We need the clear infill for the service door of a robot cell, 30 a year. Setters look through it, and it must stop a 500 g steel part that the arm throws.

Take the lower left corner of the door frame's opening as datum. The opening is 550 mm wide and 1,861 high, and the frame stands 40 mm proud of a flat steel backing plate. The plate has its own window, from 50 to 500 mm across and from 50 to 1,811 mm up; the infill lies on the rim round it, on the frame's side. The arm works behind the plate. Six M6 threads sit flush in the plate, at 25 and 525 mm across and at 45, 930 and 1,815 mm up. Washers 18 mm wide are available.

The hall is between 10 and 40 °C, and the door is fitted at about 20.

The pane must be clear and tough, so it is 6 mm polycarbonate, routed from sheet with its film on. Glass or acrylic would be more likely to shatter under a thrown part; the impact itself is still to be tested.

It measures 546 x 1,857 mm, which leaves 2 mm to the frame all round, and bears on a 48 mm rim of the backing plate. A thrown part comes from behind that plate and pushes the pane off the rim, so only the six screws and their washers hold it. The impact test must strike it from that side, with the pane screwed on as in use.

Polycarbonate grows more than the steel door. From the middle screws to the end ones is 885 mm, and 885 × 0.000053 × 20 K = 0.9 mm. The six holes are therefore 8.5 mm for M6, which gives 1.25 mm each way, and the 18 mm washers still cover them. The screws must stay finger-tight, or the pane can't slide and will bow. Corners have a 3 mm radius.

The part in build123d (millimetres):

```python
"""Door pane, in the cell's coordinates: z is up, and the backing plate's face lies at y = 553.
Seen from the frame's side, the opening's lower left corner is at x = 700, z = 185, and x falls to the right."""

from itertools import product as grid
from build123d import *

HALF = 550
EAVES = 2096
CLEAR = {3: 3.4, 4: 4.5, 5: 5.5, 6: 6.6, 8: 9, 10: 11}  # clearance holes
PANE_T = 6
PANE_HOLE = 8.5  # the polycarbonate grows with heat, and slides under its washers; the screws have a locking patch, and are only finger-tight
FRAME_W = 50
GLAZING_T = 3
DOOR_X, DOOR_Z = (100, 750), (135, EAVES)
DOOR_PANE_SCREWS = list(grid((DOOR_X[0] + 75, DOOR_X[1] - 75), (230, 1115, 2000)))
CUT = Mode.SUBTRACT
WAYS = {"X": Vector(1, 0, 0), "Y": Vector(0, 1, 0), "Z": Vector(0, 0, 1)}


def prism(sketch, axis, start, end, mode=Mode.ADD):
    """Extrudes a sketch along an axis; its coordinates are (y, z) for X, (x, z) for Y and (x, y) for Z."""
    plane = {"X": Plane.YZ, "Y": Plane.XZ, "Z": Plane.XY}[axis]
    extrude(Pos(WAYS[axis] * min(start, end)) * (plane * sketch), abs(end - start), dir=WAYS[axis], mode=mode)


def rect(a, b, r=0):
    """A rectangle over the spans a and b."""
    with BuildSketch() as sketch, Locations((sum(a) / 2, sum(b) / 2)):
        size = abs(a[1] - a[0]), abs(b[1] - b[0])
        RectangleRounded(*size, r) if r else Rectangle(*size)
    return sketch.sketch


def discs(spots, d):
    with BuildSketch() as sketch, Locations(*spots):
        Circle(d / 2)
    return sketch.sketch


def holes(axis, spots, d, start, end):
    prism(discs(spots, d), axis, start, end, CUT)


def make_panel(axis, a, b, through, screws, hole=CLEAR[6], r=3):
    """A flat wall or pane with its screw holes."""
    with BuildPart() as panel:
        prism(rect(a, b, r), axis, *through)
        holes(axis, screws, hole, *through)
    return panel.part


def inside(span):
    return span[0] + FRAME_W + 2, span[1] - FRAME_W - 2


face = HALF + GLAZING_T

result = make_panel("Y", inside(DOOR_X), inside(DOOR_Z), (face, face + PANE_T), DOOR_PANE_SCREWS, PANE_HOLE)
```
